We need the piece that joins a gear motor to the end wall of a bed-top knee exerciser's base. Take the drive screw's axis as datum, x across, y up.

- Motor: flat face with a 22 mm pilot, 3 mm long, and M4 screws at x ±17, y ±13. Its face stands 55 mm from the wall.
- Between them turns a 20 mm coupling.
- Wall: 20 mm aluminium, free to be drilled. Two 26 mm bearings sit flush in it on the axis and must be shut in. They push toward the motor with up to 2,700 N.
- A 20 mm guide shaft, tapped M6 in its end, lies at x -38, y 0 and needs its end held; up to 520 N sideways. A 30 mm sleeve slides along it to 15 mm from the motor's face, where a 3 mm rubber ring stops it.

Room: x -75 to 40, y -20 to 25. Indoors, dry. 600 a year.

Motor, bearings and guide all refer to one axis, so I make one block and cut its bores in one set-up. It is milled from 6061 bar, 55 mm long.

A 22 mm bore runs right through. It centres the motor's pilot, clears the coupling, and leaves a 2 mm ledge over the rim of the 26 mm bearing. Beside it a 33 mm bore, 43 deep, lets the sleeve in. Its floor carries the rubber ring, and a 20 mm seat goes 7 mm deeper for the guide, with a countersunk M6 hole behind it.

The bearings' thrust pulls the block off the wall. A 10 mm flange takes four M5 screws at x -64 and 29; the nearer pair carries 2,700 x 64/93, or 930 N a screw. Two 5 mm dowels locate it. The one next to the screw has a round hole; the other has a 6 x 5.02 slot that points at the first, so it only fixes the angle and spacing errors don't matter.

CAD program (CadQuery, mm):

```python
"""Motor mount. The motor's face lies on z = 0, round the screw's axis; x runs across the machine, y up."""

import cadquery as cq

PITCH = {2: 0.4, 3: 0.5, 4: 0.7, 5: 0.8, 6: 1, 8: 1.25, 12: 1.75}  # ISO metric coarse
CLEAR = {3: 3.4, 4: 4.5, 5: 5.5, 6: 6.6}  # ISO 273 medium
LEAD_IN = 0.5

SCREW_Y = -58
GUIDE_Y = 96
NEAR_GUIDE_D = 20
SLEEVE_HOLE = 33
DOWEL_D = 5
THRUST_SHOULDER = 22
M4_TAP = 14
MOUNT_L, MOUNT_W, MOUNT_H, MOUNT_FLANGE, MOUNT_FLANGE_T = 55, (-58, 23), (-19, 21), (-70, 35), 10
MOUNT_GUIDE, MOUNT_FLOOR, MOUNT_SEAT = (-GUIDE_Y - SCREW_Y, 0), 12, 7
MOUNT_SCREWS, MOUNT_DOWELS = [(y, z) for y in (-64, 29) for z in (-11, 13)], [(y, 1) for y in (-64, 29)]
MOUNT_SLOT = (6, DOWEL_D + 0.02)  # the dowel next to the screw sits in a hole and locates the mount; the other sits in a slot and only clocks it
MOTOR_SCREWS = [(y, z) for y in (-17, 17) for z in (-13, 13)]


def block(left, right, z):
    return cq.Workplane("XY", origin=(left, MOUNT_H[0], z)).box(
        right - left, MOUNT_H[1] - MOUNT_H[0], MOUNT_L - z, centered=False
    )


def tapped(body, places, d, depth):
    """A blind tapped hole, drilled three pitches deeper."""
    body = body.pushPoints(places).hole(d, depth)
    return body.pushPoints(places).hole(round(d - PITCH[d], 1), depth + 3 * PITCH[d])


def countersunk(body, places, d):
    """A hole for an ISO 10642 screw."""
    return body.pushPoints(places).cskHole(CLEAR[d], 2 * 1.12 * d, 90)


def mount_slot():
    """It points at the other dowel."""
    return cq.Workplane("XY").pushPoints(MOUNT_DOWELS[:1]).slot2D(*MOUNT_SLOT).extrude(MOUNT_L)


motor_face = cq.Workplane(cq.Plane(origin=(0, 0, 0), xDir=(1, 0, 0), normal=(0, 0, -1)))
flange_face = cq.Workplane("XY", origin=(0, 0, MOUNT_L))

mount = block(*MOUNT_W, 0).union(block(*MOUNT_FLANGE, MOUNT_L - MOUNT_FLANGE_T))

# A bore with a lead-in.
mount = (
    mount.copyWorkplane(motor_face)
    .pushPoints([(0, 0)])
    .hole(THRUST_SHOULDER)
    .faces("<Z")
    .edges("%CIRCLE")
    .chamfer(LEAD_IN)
)

mount = (
    mount.copyWorkplane(flange_face)
    .pushPoints([MOUNT_GUIDE])
    .hole(SLEEVE_HOLE, MOUNT_L - MOUNT_FLOOR)
    .pushPoints([MOUNT_GUIDE])
    .hole(NEAR_GUIDE_D, MOUNT_L - MOUNT_FLOOR + MOUNT_SEAT)
)

mount = countersunk(mount.copyWorkplane(motor_face), [MOUNT_GUIDE], 6)
mount = tapped(mount.copyWorkplane(motor_face), MOTOR_SCREWS, 4, M4_TAP)

mount = (
    mount.copyWorkplane(flange_face)
    .pushPoints(MOUNT_SCREWS)
    .hole(CLEAR[5])
    .pushPoints(MOUNT_DOWELS[1:])
    .hole(DOWEL_D)
    .cut(mount_slot())
)

result = mount
```
